This is the hub's half of a drone arm's folding joint. Datum: tube axis at the joint face; x outboard, y towards the pin, z up.

- Arm tube: 30 mm, entering from the hub side, its end at x = −16.5.
- Upright pin at y = 25, in two flanged bushes (8 mm outside, 6 long, flange 1 mm). The arm's fork is 18 mm high inside, its back wall 7 mm beyond the pin. The arm folds 90° towards +y and must stop there. Disc springs under the fork draw the pin down with 1300 N and so squeeze the bushes against the fork's lower ear; the 2 N·m of friction keep a folded arm in place.
- The arm's tongue, 18 x 18 mm and 14.7 long, lies at y = −32 to −14.
- A lock screw in the tongue, at x = −7.3, pushes a 10 mm nose, tapering 0.125 per side, 6 mm beyond it towards +y. It must pull the faces together.
- Leads need a 20 mm passage.
- Load: 142 N upward, 451 mm outboard.
- 1,200 a year; outdoors.

The joint must carry 142 × 0.451 = 64 N·m open, and swing by hand, against 2 N·m of friction, once unlocked. I mill it from 6061-T6 as a block 64 mm wide, 37 mm high and 15 mm thick, with a round sleeve behind it.

The tube sits 29.5 mm deep in a slit sleeve of 36 mm outside diameter, closed by two M3 pinch screws. A third screw locates it.

The knuckle is 15.8 mm high, so with two 1 mm flanges it has 0.2 mm of play in the fork. The block's side lies 7 mm beyond the pin, where the fork's back wall meets it at 90°.

Two prongs, 9.2 mm thick, hold the tongue with 0.3 mm of play above and below. The lock's seat leans as the nose tapers, so the nose bears along its outboard side and draws the faces shut. The joint's pull is 64 / 0.0185 = 3.5 kN, of which the lock takes about 2.4 kN; on 3.7 x 10 mm of contact that is 65 MPa. An M3 hole above lets grease in.

The 20 mm lead bore is set 3.5 mm towards the pin, which shortens the leads' path round the fold.

The model, in FreeCAD:

```python
"""Root socket. The hub's half of a fold. The joint face is x = 0: the knuckle for the pin on +y, the two prongs and the lock's seat on -y."""

import math
import FreeCAD as App
import Part
from FreeCAD import Vector

CLEAR = {3: 3.4, 4: 4.5}
SPOT_D = 6.2  # spot face under an M3 head
LEAD_IN = 0.5
CORNER_R = 3.2  # inside corners, for a 6 mm cutter
BLEND_R = 5.5  # inside corners, for a 10 mm cutter
SLIT = 1.5
TUBE_D = 30
TUBE_FIT = 0.1
PIN_Y = 25
BUSH_D = 8
BUSH_FLANGE_T = 1
BLOCK_W = 64
BLOCK_H = 37
ROOT_BLOCK = 15
ROOT_SOCKET_L = 46
SLEEVE_OD = 36
ROOT_SEAT = 16.5
CABLE_BORE = 20
CABLE_Y = 3.5
CABLE_CHAMFER = 1
KNUCKLE_R, KNUCKLE_SLANT, KNUCKLE_H = 6.7, 3, 15.8
FORK_GAP = 18
FORK_DEPTH = BLOCK_W / 2 - PIN_Y
KNUCKLE_BOTTOM = BUSH_FLANGE_T - FORK_GAP / 2
KNUCKLE_TOP = KNUCKLE_BOTTOM + KNUCKLE_H
RELIEF_W, RELIEF_DEPTH = 14.2, FORK_DEPTH + 0.3  # room for the fork's ears, and to slide the lock's nose into its seat at assembly
TONGUE_H, TONGUE_T, TONGUE_PLAY = 18, 18, 0.3
SLOT_DEPTH = TONGUE_T + TONGUE_PLAY
LOCK_X = -7.3
BARREL_D = 10
BARREL_PLAY = 0.04
LOCK_TAPER = 0.125
LOCK_SEAT_D = 10.5
LOCK_SEAT_L = 11
LOCK_SINK = 1
GREASE_Y = -10.5  # a screw on top of the root socket closes the grease hole of the lock's seat
PINCH_W, PINCH_Z, PINCH_DROP = 12, -20.5, 24.5
ROOT_PINCHES = (-40, -24)
ROOT_KEY_X = -27
KEY_SEAT = 17.6
X, Y, Z = Vector(1, 0, 0), Vector(0, 1, 0), Vector(0, 0, 1)


def bore(shape, at, way, d, depth, lead_in=0):
    """A flat-bottomed or through hole from the face at `at`."""
    shape = shape.cut(Part.makeCylinder(d / 2, depth, at, way))
    if lead_in:
        shape = shape.cut(Part.makeCone(d / 2 + lead_in, d / 2, lead_in, at, way))
    return shape


def blend(centre, start, end):
    """The short arc of an inside corner."""
    middle = centre + (start + end - centre * 2).normalize() * BLEND_R
    return Part.Arc(start, middle, end).toShape()


def sleeve_outline(x):
    """A hinge's round sleeve with the lug for its pinch screws below."""
    r, w = SLEEVE_OD / 2, PINCH_W / 2
    blend_y = w + BLEND_R
    blend_z = -math.sqrt((r + BLEND_R) ** 2 - blend_y ** 2)
    touch_y, touch_z = blend_y * r / (r + BLEND_R), blend_z * r / (r + BLEND_R)
    lug = [
        Vector(x, w, blend_z),
        Vector(x, w, 1 - PINCH_DROP),
        Vector(x, w - 1, -PINCH_DROP),
        Vector(x, 1 - w, -PINCH_DROP),
        Vector(x, -w, 1 - PINCH_DROP),
        Vector(x, -w, blend_z),
    ]
    right, left = Vector(x, touch_y, touch_z), Vector(x, -touch_y, touch_z)
    edges = [Part.Arc(left, Vector(x, 0, r), right).toShape()]
    edges.append(blend(Vector(x, blend_y, blend_z), right, lug[0]))
    edges += Part.makePolygon(lug).Edges
    edges.append(blend(Vector(x, -blend_y, blend_z), lug[-1], left))
    return Part.Face(Part.Wire(edges))


def pinch(shape, places, key_at, key_way):
    """Slit, pinch screw holes and the locating screw's hole of a hinge socket."""
    for x in places:
        shape = bore(shape, Vector(x, -PINCH_W / 2, PINCH_Z), -Y, SPOT_D, SLEEVE_OD)
        shape = bore(shape, Vector(x, 0, PINCH_Z), -Y, CLEAR[3], PINCH_W)
        shape = bore(shape, Vector(x, 0, PINCH_Z), Y, 3, PINCH_W)
    shape = shape.cut(Part.makeBox(2 * ROOT_SOCKET_L, SLIT, PINCH_DROP, Vector(-ROOT_SOCKET_L, -SLIT / 2, -PINCH_DROP)))
    shape = bore(shape, X * key_at, key_way, 3, SLEEVE_OD)
    return bore(shape, X * key_at + key_way * KEY_SEAT, key_way, SPOT_D, 2)


def hinge_plan(x):
    """Half a fold from above: its block, from the joint face to x, and the round about the pin."""
    side = BLOCK_W / 2
    pin = Vector(0, PIN_Y, 0)
    reach = KNUCKLE_R + BLEND_R
    centre = Vector(BLEND_R, PIN_Y - math.sqrt(reach ** 2 - BLEND_R ** 2), 0)
    touch = pin + (centre - pin) * (KNUCKLE_R / reach)
    # the fork's ear cuts the blend off here
    end_y = PIN_Y - FORK_DEPTH
    end = Vector(BLEND_R - math.sqrt(BLEND_R ** 2 - (end_y - centre.y) ** 2), end_y, 0)
    top = Vector(0, PIN_Y + KNUCKLE_R, 0)
    edges = Part.makePolygon([
        end,
        Vector(0, end_y, 0),
        Vector(0, -side, 0),
        Vector(x, -side, 0),
        Vector(x, side, 0),
        Vector(-KNUCKLE_SLANT, side, 0),
        top,
    ]).Edges
    edges.append(Part.Arc(top, Vector(KNUCKLE_R, PIN_Y, 0), touch).toShape())
    edges.append(blend(centre, touch, end))
    return Part.Face(Part.Wire(edges))


def pocket(length, width, height, corner, round_from):
    """A box along x, its long edges beyond y = round_from rounded for the cutter."""
    box = Part.makeBox(length, width, height, corner)
    edges = [e for e in box.Edges if e.BoundBox.XLength > length / 2 and e.CenterOfMass.y > round_from]
    return box.makeFillet(CORNER_R, edges)


BARREL_R = (BARREL_D - BARREL_PLAY) / 2
LOCK_SEAT_WAY = Vector(-LOCK_TAPER, 1, 0).normalize()
LOCK_SEAT = Vector(LOCK_X + BARREL_R, SLOT_DEPTH - BLOCK_W / 2, 0) + Z.cross(LOCK_SEAT_WAY) * (LOCK_SEAT_D / 2) - LOCK_SEAT_WAY * (LOCK_SINK / 2)

side = BLOCK_W / 2
socket = hinge_plan(-ROOT_BLOCK).translated(Z * (-BLOCK_H / 2)).extrude(Z * BLOCK_H)
socket = socket.fuse(sleeve_outline(-ROOT_SOCKET_L).extrude(X * (ROOT_SOCKET_L - ROOT_BLOCK))).removeSplitter()
for z in (KNUCKLE_TOP, KNUCKLE_BOTTOM - side):
    socket = socket.cut(pocket(2 * RELIEF_DEPTH, side, side, Vector(-RELIEF_DEPTH, PIN_Y - RELIEF_W, z), 0))
slot_h = TONGUE_H + 2 * TONGUE_PLAY
socket = socket.cut(pocket(ROOT_BLOCK, SLOT_DEPTH, slot_h, Vector(-ROOT_BLOCK, -side, -slot_h / 2), 1 - side))
socket = bore(socket, Vector(-ROOT_SOCKET_L, 0, 0), X, TUBE_D + TUBE_FIT, ROOT_SOCKET_L - ROOT_SEAT, LEAD_IN)
socket = bore(socket, Vector(0, CABLE_Y, 0), -X, CABLE_BORE, ROOT_SEAT, CABLE_CHAMFER)
for z, way in ((KNUCKLE_TOP, -Z), (KNUCKLE_BOTTOM, Z)):
    socket = bore(socket, Vector(0, PIN_Y, z), way, BUSH_D, KNUCKLE_H / 2, LEAD_IN)
socket = bore(socket, LOCK_SEAT, LOCK_SEAT_WAY, LOCK_SEAT_D, LOCK_SEAT_L, LOCK_SINK)
socket = bore(socket, Vector(LOCK_X, GREASE_Y, 0), Z, 3, BLOCK_H)
socket = pinch(socket, ROOT_PINCHES, ROOT_KEY_X, Z)

result = socket.removeSplitter()
Part.show(result)
```
